- Job: give thread to the screws that hold a guide rail down on an aluminium body.
- Sixteen M4 screws, 60 mm apart in one line, come from above.
- It lies in a slot open at the body's ends. Measured from the underside of the slot's lips: the slot goes 3.6 mm down and is 12.6 mm wide; the lips are 1.8 mm thick and 7.6 mm apart; the rail's foot rests on top of them.
- The screws' tips end 3.0 mm below the lips' underside.
- The slot runs at least 470 mm each way from the middle of the screw pattern.
- The screws must clamp the rail to the body without the strip touching the rail.
- Indoors, never removed. 300 a year.

Aluminium lips 1.8 mm thick can't hold an M4 thread, so one steel strip carries all sixteen. It slides in from the end and keeps every thread at its pitch.

The part under the lips is 12 × 2.6 mm, which alone would give under four turns of M4. A rib 7 mm wide rises 1.4 mm between the lips and brings the thread to 4.0 mm, one full diameter. The rib ends 0.4 mm below the rail, so the clamping force goes through the lips. Each edge bears on 2.2 mm of lip.

It is sawn from bright S235 flat bar to 930 mm, which leaves 15 mm beyond the end holes. Both edges are rebated, the holes are drilled and tapped in a jig, and the strip is zinc plated.

The model, in build123d:

```python
"""Rail nut strip. z = 0 bears under the slot's lips; the rib between them gives each screw a whole diameter of thread."""

from build123d import *

NUT_W = 12
NUT_T = 4
NUT_RIB_W, NUT_RIB_H = 7, 1.4
RAIL_PITCH = 60
RAIL_HOLES = 16
NUT_L = 930
RAIL_SCREWS = [(k - (RAIL_HOLES - 1) / 2) * RAIL_PITCH for k in range(RAIL_HOLES)]
DOWN = (Align.CENTER, Align.CENTER, Align.MAX)
UP = (Align.CENTER, Align.CENTER, Align.MIN)


def round_hole(d, depth):
    """A flat-bottomed hole at each active location."""
    Cylinder(d / 2, depth, align=DOWN, mode=Mode.SUBTRACT)


with BuildPart() as strip:
    Box(NUT_W, NUT_L, NUT_T - NUT_RIB_H, align=DOWN)
    Box(NUT_RIB_W, NUT_L, NUT_RIB_H, align=UP)
    with Locations(*[(0, y, NUT_RIB_H) for y in RAIL_SCREWS]):
        round_hole(4, NUT_T)

result = strip.part
```
